A satellite receiver stands on a thin mast above a spraying drone, and this part holds the mast upright on the roof. The mast is 6 mm across, and its lower end sits 6 mm above the roof, which is 2 mm sheet with three 3.4 mm holes on a 20 mm circle round the mast's axis; a cable grommet's rim comes within 16 mm of that axis. A hard landing puts about 5 N sideways on the receiver, 186 mm above the roof, in fertiliser mist, and 150 are wanted each year.

The sideways load makes 5 × 0.186 = 0.93 N m at the roof. A round disc of 28 mm spreads it and stays 2 mm clear of the grommet. Even if one screw took it all, over 24 mm to the far edge, it would be pulled with only about 40 N.

The part is turned from 6061-T6 bar, since all but the three threads is round, then tapped in a jig and anodised against the mist. The disc is 6 mm thick, which gives the M3 screws from below 6 mm of thread and puts the socket's floor at the height asked.

Above it a 10 mm boss rises to 22 mm. Its bore is 6.2 mm wide and 16 mm deep: 0.1 mm all round for adhesive, over more than two and a half mast diameters. The boss wall is 1.9 mm.

The part in CadQuery (millimetres):

```python
"""Mast foot."""

import cadquery as cq

BOND_GAP = 0.2
MAST_D = 6
MAST_SEAT = 16
MAST_BOSS_D = 10
MAST_FOOT_D = 28
MAST_FOOT_T = 6
MAST_FOOT_H = 22
MAST_PCD = 20


def boss_on_disc(top, root, d, thickness):
    """(radius, z) corners from the end of a mast's boss, down to its root, and round the disc."""
    r = MAST_BOSS_D / 2
    return [(r - 0.5, top), (r, top - 0.5), (r, root), (d / 2, thickness), (d / 2, 0)]


MAST_FOOT_PROFILE = boss_on_disc(MAST_FOOT_H, MAST_FOOT_T, MAST_FOOT_D, MAST_FOOT_T)

foot = (
    cq.Workplane("XZ")
    .polyline([(0, MAST_FOOT_H), *MAST_FOOT_PROFILE, (0, 0)])
    .close()
    .revolve(360, (0, 0, 0), (0, 1, 0))
    .faces(">Z")
    .workplane(origin=(0, 0, MAST_FOOT_H))
    .hole(MAST_D + BOND_GAP, MAST_SEAT)
    .copyWorkplane(cq.Workplane("XY", origin=(0, 0, MAST_FOOT_T)))
    .polarArray(MAST_PCD / 2, 90, 360, 3)
    .hole(3, MAST_FOOT_T)
)

result = foot
```
